A vacuum gauge needs a ring that bolts it to a DN40CF port yet lets the gauge be aimed first. All heights start at the flange face.

1. Follow ISO 3669 outside: 70 mm diameter, 12.7 mm thick, six M6 bolts equally spaced on 58.7 mm.
2. Press on the back of a round stainless steel sealing insert, 48.15 mm in diameter, whose back lies at 7.6 mm and has a 0.5 mm chamfer.
3. Turn through 360° on that insert until bolted, then lock it.
4. Go over the gauge's 25.4 mm tube during assembly, but never pass the 42.5 mm disc that is later welded on above.
5. Carry 1,241 N from gas pressure, besides the force that crushes the copper gasket.
6. Withstand baking at 200 °C beside the chamber.

Yearly need: 2,000.

Most of the outside is set by the standard; the inside has to do the turning and the holding. I turn the ring from 304L bar, which bears the bake and expands with the stainless insert, then drill the bolt holes.

A 48.3 mm recess, 7.6 mm deep, leaves 0.15 mm of play round the insert, enough to turn by hand. Above it the bore narrows to 41.5 mm. That is 1 mm less than the disc, so the ring stays captive, and it leaves a shoulder that bears on the insert over a width of 2.8 mm. The shoulder is 5.1 mm thick: 1,241 N shears it at 1,241 / (π x 48.3 x 5.1) = 1.6 MPa, so the gasket's crushing force governs.

The 6.7 mm holes give M6 bolts 0.35 mm all round and leave 1.85 mm of metal towards the recess. The outer edges have 0.5 mm chamfers.

CAD program (FreeCAD, mm):

```python
"""Bolt ring."""

import math

import FreeCAD as App
import Part
from FreeCAD import Vector

RING_D, RING_T, RING_BORE, RING_CHAMFER = 70, 12.7, 41.5, 0.5
BOLT_CIRCLE, BOLT_HOLE, BOLTS = 58.7, 6.7, 6
RECESS_D = 48.3
INSERT_BACK = 7.6
BOLT_ANGLES = [math.radians(30 + i * 360 / BOLTS) for i in range(BOLTS)]
BOLT_PLACES = [Vector(math.cos(a), math.sin(a), 0) * (BOLT_CIRCLE / 2) for a in BOLT_ANGLES]

ring = Part.makeCylinder(RING_D / 2, RING_T)
ring = ring.cut(Part.makeCylinder(RING_BORE / 2, RING_T))
ring = ring.makeChamfer(RING_CHAMFER, [e for e in ring.Edges if isinstance(e.Curve, Part.Circle)])
ring = ring.cut(Part.makeCylinder(RECESS_D / 2, INSERT_BACK))
ring = ring.cut([Part.makeCylinder(BOLT_HOLE / 2, RING_T, p) for p in BOLT_PLACES])

result = ring
Part.show(result)
```
